A drone's rudder turns on a pin that is fixed in the fin round it.

- The pin goes in from below, through a 2.3 mm hole in the fin, then through the rudder's bearings, reamed to 2.03 mm, and on into the fin above. The hole is blind and 180.8 mm deep along its axis.
- A shoe closes the hole's mouth and must lie flat.
- The pin stands still in the fin, and the rudder turns on it, 25 degrees each way.
- With the servo stalled the rudder pushes sideways with about 60 N near one end, where up to 1.4 mm lie open between rudder and fin.
- It gets rain and road salt and is never greased.
- The tail is a long way from the balance point, so grams count.

Quantity: 150 a year.

The bearings call for 2 mm outside, so what remains to choose is the stuff, the bore and the length.

I take stainless capillary tube, 2 x 1.5 mm, in 304. It hardly rusts in the bearing, and it comes drawn round and smooth, so it needs only sawing to length and deburring, as a burr wouldn't pass the reamed bearings. Against a solid wire it has 44% of the weight and still 68% of the stiffness, as 1 - 0.75⁴ = 0.68.

It should be strong enough. As the tube bends, the rudder bears on it mainly at the edge of the gap. There 60 N x 1.4 mm = 84 N mm on a section modulus of 0.54 mm³ give 156 MPa, and hard-drawn tube leaves a margin for load that sits further in.

The length is 179 mm. In a hole of 180.8 mm the end stays inside the mouth, so the shoe lies flat. The fin's hole is 0.3 mm wider than the pin, so glue has to hold the pin both above and below the rudder. Before the rudder is hung, a thin coat of slow epoxy goes on the wall of the upper hole, from 4 mm inside its rim, where the pin pushes it on towards the blind end. The last 30 mm of the pin get theirs when the rest is in. None goes on the tip: it would be wiped off in the bearings and could lock the rudder.

The model, in OpenSCAD:

```openscad
// Rudder wire.

$fn = 96;

SHOE_HEIGHT = 6;
WIRE_D = 2;
WIRE_BORE = 1.5;
RUDDER_RAKE = 24;

WIRE_TOP = 171;
length = round((WIRE_TOP - SHOE_HEIGHT) / cos(RUDDER_RAKE) - 2);

linear_extrude(height = length)
    difference() {
        circle(d = WIRE_D);
        circle(d = WIRE_BORE);
    }
```
